Our robot has an upright white marker light on its left flank. Please design the piece that closes the opening and spreads the light.

The opening is a round-ended slot, 150 mm tall and 14 wide, in a painted plastic shell 3 mm thick. Its centre is 508 mm above the ground and 234 mm behind the robot's middle. The flank leans inward by about 9 degrees there and is slightly bowed. The light source is a potted LED strip, 150 × 12 × 5 mm, with tape on its flat face; it needs a flat seat parallel to the flank.

Seen from outside, the light should be an even bar, level with the paint, with no single LEDs showing. Rain must not get past it. It carries no load beyond a hand's push. We build 60 robots a year with one each.

The light must look even and sit flush with a bowed skin. A thick solid piece does both: 8.5 to 10 mm of milky PETG between LEDs and eye blurs the single points. At 60 a year I print it, solid and with its face up, and save a mould.

It goes in from behind. A tongue, 0.3 mm smaller than the slot on each side, fills the opening and ends level with the skin, following its curve. Behind it a flange reaches 9 mm beyond the slot all round, 168 × 32 mm in all. It is bonded to the shell's inside, which keeps out rain and stops the lens from being pushed out or in.

The back is cut flat, parallel to the flank at mid-height and 10 mm behind its surface there, so the LED strip's tape holds over its whole length. That leaves the flange about 7 mm thick at mid-height and, as the skin bows, about 5 mm at its upper and lower ends.

The model, in CadQuery:

```python
"""Left lamp lens."""

import math
import cadquery as cq

WALL, BOND = 3, 0.15  # formed ASA, bond line
BELT_Z = 370
DECK_Z = 837
CANOPY_Z = 1104
SHELL_ROWS = ((BELT_Z, 335, 523, 528, 13, 9), (640, 294, 417, 480, 8, 8.5), (DECK_Z, 245, 322, 437, 6, 8), (CANOPY_Z, 167, 180, 328, 4, 7))
LAMP_Y, LAMP_Z, LAMP_L, LAMP_W, LAMP_DEPTH = 234, 508, 150, 14, 10
CUP_FLANGE = 9
CUP_PLAY = 0.3


def row_at(rows, z):
    """The plan outline at a height, on smooth curves through the rows."""
    return [sum(r[i] * math.prod((z - s[0]) / (r[0] - s[0]) for s in rows if s is not r) for r in rows) for i in range(1, 6)]


def skin_point(rows, z, turn):
    """A point of the outline at a height; turn runs from the tail over the left flank."""
    half, nose, tail, nose_n, tail_n = row_at(rows, z)
    across, along = math.sin(turn), math.cos(turn)
    reach, n = (tail, tail_n) if along > 0 else (nose, nose_n)
    r = 1 / max(abs(across), abs(along))
    for _ in range(20):
        r -= ((r * across) ** 2 + abs(r * along) ** n - 1) / (2 * r * across**2 + n * abs(r * along) ** n / r)
    return cq.Vector(half * r * across, reach * r * along, z)


def skin_normal(rows, z, turn):
    around = skin_point(rows, z, turn + 0.001) - skin_point(rows, z, turn - 0.001)
    return (skin_point(rows, z + 1, turn) - skin_point(rows, z - 1, turn)).cross(around).normalized()


def skin_plane(rows, z, y, depth=0):
    """The tangent plane on the left flank at y, set in by a depth."""
    half, nose, tail, nose_n, tail_n = row_at(rows, z)
    along = y / (tail if y > 0 else nose)
    across = math.sqrt(1 - abs(along) ** (tail_n if y > 0 else nose_n))
    turn = math.atan2(across, along)
    normal = skin_normal(rows, z, turn)
    return cq.Plane(skin_point(rows, z, turn) - normal * depth, cq.Vector(0, 0, 1).cross(normal), normal)


def ring(rows, z, inset=0, count=48):
    """The closed outline at a height, inset square to the skin."""
    points = []
    for turn in (math.tau * (k / count - 0.25) for k in range(count)):
        out = skin_normal(rows, z, turn)
        points.append(skin_point(rows, z, turn) - cq.Vector(out.x, out.y, 0) * (inset / (1 - out.z**2)))
    return cq.Wire.assembleEdges([cq.Edge.makeSpline(points, periodic=True, parameters=list(range(count + 1)))])


def hull(rows, z0, z1, inset=0):
    return cq.Solid.makeLoft([ring(rows, z0 + (z1 - z0) * k / 4, inset) for k in range(5)])


def shell_hull(inset=0):
    return cq.Workplane(obj=hull(SHELL_ROWS, BELT_Z, DECK_Z + 20, inset))


LAMP_BACK = skin_plane(SHELL_ROWS, LAMP_Z, LAMP_Y, LAMP_DEPTH)
LAMP_PLANE = cq.Plane((270, LAMP_Y, LAMP_Z), (0, 1, 0), (1, 0, 0))

# The lens goes in from behind: its flange is bonded to the inside, its tongue ends flush with the skin.
flange = (
    cq.Workplane(LAMP_PLANE)
    .slot2D(LAMP_L + 2 * CUP_FLANGE, LAMP_W + 2 * CUP_FLANGE, 90)
    .extrude(120)
    .intersect(shell_hull(BOND + WALL))
)
tongue = (
    cq.Workplane(LAMP_PLANE)
    .slot2D(LAMP_L - 2 * CUP_PLAY, LAMP_W - 2 * CUP_PLAY, 90)
    .extrude(120)
    .intersect(shell_hull())
)
# flat back, square to the lamp's depth
front = cq.Workplane(LAMP_BACK).rect(400, 400).extrude(100)
lens = tongue.union(flange).intersect(front)

result = lens
```
